Once a year a technician changes the oil cup of a vacuum pump from below, with ordinary hand tools, while the pump hangs on its chamber. Please design the lid that closes the oil chamber. Sizes in mm, z up from the pump's underside, all on one axis.

- Motor housing, nickel-plated bronze: a recess 54 across and 3 deep, then a seal recess 47.5 across up to z 4.5 with a 42 x 2 O-ring, then an M40 x 1 thread up to z 10.
- Oil cup: its floor rests on the lid at z 10. A pull rib, 13 x 1.6, hangs 4 below that floor.
- On a bench the pump stands on feet, 11 above the table.

Inside are diester oil and 4 mbar, outside is room air at 5 to 40 °C. Its seal must not depend on how hard the technician tightens it. We build 1,500 pumps a year, with one lid each.

Tightening must end on metal, so the rim (53.6 x 3 mm) seats on the housing outside the O-ring. The ring is then squeezed from 2 to 1.5 mm at any torque. I turn the cover from 6061-T6 and nickel-plate it.

- **Land.** A 42 mm land inside the O-ring keeps it from being sucked inward. It is 1.3 mm high in a 1.5 mm recess, so it never touches before the rim.
- **Thread.** M40 x 1 over 3.7 mm is enough, because air holds the cover shut with 0.1 × π/4 × 42² = 139 N. The thread mainly has to squeeze the O-ring. A 2 mm relief ends it cleanly.
- **Pocket.** At 16 mm across and 4.5 mm deep it clears the cup's rib in any position, so the cover can turn under it.
- **Slot.** A 50 mm saw cuts it 2.5 mm wide, 3 mm deep and 24 mm long for a wide screwdriver. Between slot and pocket 2.5 mm remain, and nothing stands below the pump's underside.

CAD program (CadQuery, mm):

```python
"""Cover."""

import cadquery as cq

EDGE, FINE_EDGE = 0.5, 0.3
M40 = 40
RELIEF_W = 2
RELIEF_OUT = 1.6
GLAND_H = 1.5
COVER_D, COVER_RIM, COVER_H, COVER_SEAL = 54, 3, 10, 42  # recess in the housing, rim height, full height, O-ring bore
SLOT_W, SLOT_DEPTH, SLOT_SAW = 2.5, 3, 50
LAND_H = GLAND_H - 0.2  # the land inside a face seal
RIB_H = 4
RIB_ROOM = 16


def cover_blank():
    land, relief, rim = COVER_RIM + LAND_H, M40 - RELIEF_OUT, COVER_D - 0.4
    return (
        cq.Workplane("XZ")
        .polyline([
            (0, 0),
            (rim / 2 - FINE_EDGE, 0),
            (rim / 2, FINE_EDGE),
            (rim / 2, COVER_RIM - EDGE),
            (rim / 2 - EDGE, COVER_RIM),
            (COVER_SEAL / 2, COVER_RIM),
            (COVER_SEAL / 2, land),
            (relief / 2, land),
            (relief / 2, land + RELIEF_W),
            (M40 / 2, land + RELIEF_W),
            (M40 / 2, COVER_H - EDGE),
            (M40 / 2 - EDGE, COVER_H),
            (RIB_ROOM / 2, COVER_H),
            (RIB_ROOM / 2, COVER_H - RIB_H - EDGE),
            (0, COVER_H - RIB_H - EDGE),
        ])
        .close()
        .revolve(360, (0, 0), (0, 1))
    )


# coin slot
slot = (
    cq.Workplane("YZ", origin=(0, 0, SLOT_DEPTH - SLOT_SAW / 2))
    .circle(SLOT_SAW / 2)
    .extrude(SLOT_W / 2, both=True)
)

result = cover_blank().cut(slot)
```
